- A side table for an outdoor grill cart, flush with the worktop beside it. Hot pans are slid across. At least 300 x 500 mm of surface.
- Datum: the middle of its top edge next to the worktop; x runs outward. The worktop's edge is at x = -2.
- Two steel brackets carry it from below. Their flat tops lie 60 mm under the surface, and their M6 screws come up at x = 17 and 147, 293 mm to each side of the middle.
- A tool rail, 10 mm deep, is screwed to its outer end with two M6 screws, 230 mm to each side and 32 mm below the surface.
- Not in use, it hangs down about a line at x = 25. A wire for a waste bag then lies 366 mm below that line.
- Load: 100 N at the outer edge, also at a corner.
- It is lifted by its sides, with bare hands, and stays out in the rain. 20,000 a year.

Pans, heat and rain call for bare stainless steel. Grade 430 costs less than 304 and is enough here. A tray of 1 mm sheet, 354 x 610 x 60 mm, gets its stiffness from its walls.

Length is set by hanging: 354 - 25 + 10 = 339 mm with the rail, which leaves 27 mm above the bag wire.

A corner load of 100 N acts 207 mm beyond the outer bracket screw, or 20.7 Nm. One 60 x 1 mm wall alone has 600 mm³, so it sees 35 MPa.

All walls end in 30 mm inward lips. The side lips give the brackets a flat seat, and the turned-in edges are kinder to the hands that lift it. The end lips stop 80 mm short of the corners, to let the brake's punch pass. Screw holes are countersunk for flush M6 rivet nuts.

The lips' free edges lie where the lifting fingers curl in, and as blanked they would cut. So the sheet is blanked with its film on, deburred all round and folded; the butting corners are welded, ground and brushed. Deburring takes only a tenth or two of a millimetre off an edge, so the program notes it and doesn't draw it.

The part in FreeCAD (millimetres):

```python
"""Short table. Origin in the middle of its top, x toward the worktop; the brief's datum lies at x = 177 here.

SHORT_OUT and HANG_X count from the cart's middle, TOP_Z and RAIL_Z from the ground.
"""

import FreeCAD as App
import Part
from FreeCAD import Vector

SHEET = 1
CORNER_GAP, SEAM = 0.5, 0.1  # a tray's bends end this far short of each other; the gap in a welded corner
LIP_CLEAR = 80
NUT_HOLE = 9.1
NUT_HEAD = 10
TOP_H = 60
TOP_Z = 915
SHORT_L, SHORT_W, SHORT_OUT, SHORT_LIP = 354, 610, -781, 30
SHORT_X = SHORT_OUT + SHORT_L / 2
HANG_X = -452
BRACKET_SCREWS = [(8, 293), (-122, 293)]  # x from the line that the table hangs about, y from the middle
RAIL_SCREW = 230
RAIL_Z = 883


def block(l, w, h, top=0):
    return Part.makeBox(l, w, h, Vector(-l / 2, -w / 2, top - h))


def round_bends(solid, radius, lip):
    """Round the edges along x: all four with a lip, else the upper two."""
    middle = solid.BoundBox.Center.z
    bends = [
        e
        for e in solid.Edges
        if e.BoundBox.YLength < 0.01 and e.BoundBox.ZLength < 0.01 and (lip or e.CenterOfMass.z > middle)
    ]
    return solid.makeFillet(radius, bends)


def channel(length, w, h, t, lip=0):
    """A face on z = 0 with two walls hanging from its long edges, and their inward lips."""
    inner_h = h - 2 * t if lip else h - t
    outside = round_bends(block(length, w, h), 2 * t, lip)
    inside = round_bends(block(length, w - 2 * t, inner_h, -t), t, lip)
    part = outside.cut(inside)
    if lip:
        part = part.cut(block(length, w - 2 * lip, 2 * t, 2 * t - h))
    return part


def tray(l, w, h, t, lip, end_lip, end_clear=LIP_CLEAR):
    """Four walls. The lips of the end walls stop end_clear short of the corners, so that the brake's punch passes them."""
    corner = 2 * t + CORNER_GAP
    relief_h = 2 * corner + t
    relief = block(w - 2 * end_clear + 3 * t, l, relief_h, relief_h / 2 - h)
    ends = (
        channel(w - 2 * corner, l, h, t)
        .cut(relief)
        .fuse(channel(w - 2 * end_clear, l, h, t, end_lip))
        .removeSplitter()
        .rotated(Vector(0, 0, 0), Vector(0, 0, 1), 90)
    )
    return channel(l - 2 * corner, w, h, t, lip).fuse(ends).removeSplitter()


def top_tray(l, w, h, lip, end_lip):
    """A stainless top: its walls run on past their bends and meet, to be welded and ground."""
    t = SHEET
    corners = [
        Part.makeBox(t, 4 * t, h, Vector(x, y, -h))
        for x in (-l / 2, l / 2 - t)
        for y in (-w / 2, w / 2 - 4 * t)
    ]
    return (
        channel(l - 2 * (t + SEAM), w, h, t, lip)
        .multiFuse(corners)
        .cut(block(l, w, 2 * t))
        .fuse(tray(l, w, h, t, lip, end_lip))
        .removeSplitter()
    )


def nut_hole(point, direction):
    """A hole through the sheet, with a 90 degree countersink at point."""
    hole = Part.makeCylinder(NUT_HOLE / 2, SHEET, point, direction)
    sink = Part.makeCone(NUT_HEAD / 2, NUT_HEAD / 2 - SHEET, SHEET, point, direction)
    return hole.fuse(sink)


bracket_nuts = [Vector(HANG_X + x - SHORT_X, s * y, -TOP_H) for s in (-1, 1) for x, y in BRACKET_SCREWS]
rail_nuts = [Vector(-SHORT_L / 2, y, RAIL_Z - TOP_Z) for y in (-RAIL_SCREW, RAIL_SCREW)]

# The blank is deburred all round before it is folded: bare fingers curl round the lips' free edges
table = top_tray(SHORT_L, SHORT_W, TOP_H, SHORT_LIP, SHORT_LIP)
for point in bracket_nuts:
    table = table.cut(nut_hole(point, Vector(0, 0, 1)))
for point in rail_nuts:
    table = table.cut(nut_hole(point, Vector(1, 0, 0)))

result = table
Part.show(result)
```
